- Turns the folding blade of a clutch lever back toward the grip after a knock, and keeps it from flapping.
- Works round a fixed sleeve, 10.03 mm across, on the hinge axis.
- Datum: hinge axis (0, 0); x outboard along the blade, y toward the grip, blade at its zero position.
- Lies in a blade slot 9 mm high. The slot's end wall is flat, 7.7 mm from the axis, and square to a line 25° from x toward y. One end pushes here.
- The other end pushes on the base: a hollow wall of 25 mm radius, centred at (15.5, −2).
- The blade swings from 4.5° toward the grip to 81° away from it.
- Closing torque: at least 70 N mm throughout.
- Rain, mud and road salt. 2,000 a year.

Height is what limits this spring. In a 9 mm slot, 5.4 turns of 1.3 mm wire stand 8.6 mm high; another turn would not go in. I choose chrome silicon spring wire, coiled with two straight legs, stress relieved and zinc-flake coated.

The mean diameter is 13 mm. Folding fully shrinks it to about 12.5, still more than 1 mm clear of the sleeve across the diameter. The legs are 8.1 mm to the blade's wall and 11.9 mm to the base's.

The rate is 206,000 × 1.3⁴ / (64 × 13 × 5.4) = 131 N mm per radian. The spring is coiled so that fitting winds it up about 57 degrees. That gives 120 N mm at the innermost position. Rubbing and the coil's sideways shift may leave about 85, which is to be measured.

Folded right over, the torque is 315 N mm and the wire sees about 1,450 MPa, around 0.7 of its strength. More preload would use up that margin.

The part in FreeCAD (millimetres):

```python
"""Return spring, drawn as fitted, with the blade at zero. As coiled, before fitting, it has about 57 degrees less wrap.

The lower leg bears on the back wall of the blade's slot, the upper on the hollow wall of the base.
"""

from math import cos, radians, sin, sqrt

import FreeCAD as App
import Part
from FreeCAD import Vector


def polar(length, angle, start=(0, 0)):
    return start[0] + length * cos(radians(angle)), start[1] + length * sin(radians(angle))


def to_circle(start, angle, centre, radius):
    """How far a line runs from a point inside a circle to its rim."""
    dx, dy = centre[0] - start[0], centre[1] - start[1]
    c, s = polar(1, angle)
    along, across = dx * c + dy * s, dy * c - dx * s
    return along + sqrt(radius**2 - across**2)


SLOT_WALL = 7.7
SLOT_ANGLE = 25
THROAT = (15.5, -2)
THROAT_R = 25
WIRE, COIL_R, COIL_PITCH, COIL_TURNS = 1.3, 6.5, 1.35, 5
BASE_LEG_AT, BLADE_LEG_AT = 178, 29  # where the legs leave the coil
WRAP = 360 * COIL_TURNS + BASE_LEG_AT - BLADE_LEG_AT
COIL_H = COIL_PITCH * WRAP / 360
LEG_LEAN = radians(BLADE_LEG_AT - SLOT_ANGLE)
BLADE_LEG = (SLOT_WALL - (COIL_R + WIRE / 2) * cos(LEG_LEAN)) / sin(LEG_LEAN)
BASE_LEG = to_circle(polar(COIL_R, BASE_LEG_AT), BASE_LEG_AT + 90, THROAT, THROAT_R - 0.45 * WIRE)

coil = Part.makeHelix(COIL_PITCH, COIL_H, COIL_R)
coil.translate(Vector(0, 0, -COIL_H / 2))
coil.rotate(Vector(0, 0, 0), Vector(0, 0, 1), BLADE_LEG_AT)

path = coil.Edges[0]
start = path.FirstParameter
wire_end = Part.Circle(path.valueAt(start), path.tangentAt(start), WIRE / 2)
spring = coil.makePipeShell([Part.Wire(wire_end.toShape())], True, True)

ends = sorted(spring.Faces, key=lambda face: face.CenterOfMass.z)
lower, upper = ends[0], ends[-1]
blade_leg = lower.extrude(Vector(*polar(BLADE_LEG, BLADE_LEG_AT - 90), 0))
base_leg = upper.extrude(Vector(*polar(BASE_LEG, BASE_LEG_AT + 90), 0))

result = spring.fuse(blade_leg).fuse(base_leg)
Part.show(result)
```
